Chains under a mower's front flap stop flung stones. This part hangs under the flap and holds each chain in its place.

- Datum: middle of the flap's front edge, x to the rear. The flap's outline runs through (0, ±250), (149, ±428) and (172, ±428); stay within it.
- Chains: 6 mm wire, links 21 mm wide, 90 g a chain. Each top link hangs upright on a 6 mm rod and stands square to it.
- The rods lie on this part's top face, 32 and 58 mm behind the edge: two of 430 mm along the front, and on each slanted side one of 190 mm and one of 140 mm, starting 14 and 29 mm from the front corner. A 12 mm spacer above shuts them in.
- Along each pair of rods, no straight gap over 10 mm between chains.
- Eleven M8 bolts, 11 mm inside the edge: at y = 0, ±116 and ±232 in front, and 52, 140 and 222 mm along each side.
- Stones, mud and constant chafing; 150 a year.

A slot for every chain does the whole job: the link hangs through it, and the rod can't follow. With 63 slots and 11 holes in one flat piece, laser cutting suits it. I use 6 mm S235, zinc plated, since swinging links would soon chip paint.

Each slot is 22.5 x 7 mm, which gives the 21 x 6 mm link 1.5 and 1 mm of play.

In front the chains hang every 26 mm, 17 in the first row and 16 in the second, shifted by half a pitch. Edge-on links then leave 13 - 6 = 7 mm straight through. On the sides, rows of 8 and 6 at 25.5 mm leave up to 9 mm, but the last two chains of the long row, on their own, leave 19.5 mm. That is 9.5 mm over the limit, and a stone can fly through. So each side has one more 22.5 x 7 mm slot between those two, 185.75 mm from the front corner and 48 mm inside the edge, for a chain on its own 20 mm rod; that leaves 12.75 - 6 = 6.75 mm.

This takes two more chains and two such rods. I ask the spacer's designer to open its window at each of these slots, centred on it along the edge: 21 mm long and up to 52 mm inside the edge for the rod, and 8 mm long and up to 60 mm inside for the link. That leaves the spacer 4 mm of steel at its back edge.

Between a 9 mm bolt hole and the nearest slot 5.25 mm of steel remains, the narrowest web in the piece.

The middle is left open behind the chains, which saves weight.

The part in FreeCAD (millimetres):

```python
"""Chain comb. The flap's front edge lies at x = -274; z runs up from the underside."""

import math
import FreeCAD as App
import Part
from FreeCAD import Vector

LEFT, RIGHT = -1, 1
CLEAR = {5: 5.5, 6: 6.6, 8: 9, 10: 11, 12: 13.5, 16: 17.5}  # clearance holes
COMB_T = 6
FLAP_CORNER = (-274, 250)
FLAP_END = (-125, 428)
FLAP_BACK = -102
CHAIN_WIRE = 6
CHAIN_PITCH = 26
CHAIN_W = 21
CHAIN_ROWS = (32, 58)

SLANT = (Vector(*FLAP_END) - Vector(*FLAP_CORNER)).normalize()


def slanted(along, inward, side=RIGHT):
    """A point behind the flap's slanted edge."""
    p = Vector(*FLAP_CORNER) + SLANT * along + Vector(SLANT.y, -SLANT.x) * inward
    return (p.x, side * p.y)


FRONT_CHAINS = [[(FLAP_CORNER[0] + d, CHAIN_PITCH * (k - (n - 1) / 2)) for k in range(n)] for d, n in zip(CHAIN_ROWS, (17, 16))]
SIDE_CHAINS = [[(first + 25.5 * k, d) for k in range(n)] for d, first, n in zip(CHAIN_ROWS, (20, 35), (8, 6))] + [[(185.75, 48)]]  # the last hangs on a rod of its own, and shuts the gap at the long row's end
FLAP_BOLTS = [(FLAP_CORNER[0] + 11, y) for y in (-232, -116, 0, 116, 232)] + [slanted(a, 11, s) for a in (52, 140, 222) for s in (LEFT, RIGHT)]


def flap_band():
    """The outline of the strips under the flap's edge."""
    inner = (FLAP_CORNER[0] + 88, 218)
    half = [FLAP_CORNER, FLAP_END, (FLAP_BACK, FLAP_END[1]), (FLAP_BACK, 330), inner]
    points = [Vector(x, y, 0) for x, y in half + [(x, -y) for x, y in reversed(half)]]
    band = Part.Face(Part.makePolygon(points + points[:1])).extrude(Vector(0, 0, COMB_T))
    corners = [e for e in band.Edges
               if abs(e.CenterOfMass.x - inner[0]) < 0.01 and abs(abs(e.CenterOfMass.y) - inner[1]) < 0.01]
    return band.makeFillet(10, corners)


def chain_rows():
    """The places of the flap's chains in plan, row by row; y runs along the rod."""
    turn = math.degrees(math.atan2(SLANT.x, SLANT.y))
    places = [App.Placement(Vector(*p), App.Rotation()) for row in FRONT_CHAINS for p in row]
    for s in (LEFT, RIGHT):
        rotation = App.Rotation(Vector(0, 0, 1), -s * turn)
        places += [App.Placement(Vector(*slanted(*p, s)), rotation) for row in SIDE_CHAINS for p in row]
    return places


length, width = CHAIN_W + 1.5, CHAIN_WIRE + 1
slot = Part.makeBox(length, width, COMB_T + 2, Vector(-length / 2, -width / 2, -1))
slot = slot.makeFillet(2, [e for e in slot.Edges if e.BoundBox.ZLength > COMB_T])

holes = [Part.makeCylinder(CLEAR[8] / 2, COMB_T + 2, Vector(x, y, -1)) for x, y in FLAP_BOLTS]
holes += [slot.transformed(place.toMatrix()) for place in chain_rows()]

result = flap_band().cut(holes)
Part.show(result)
```
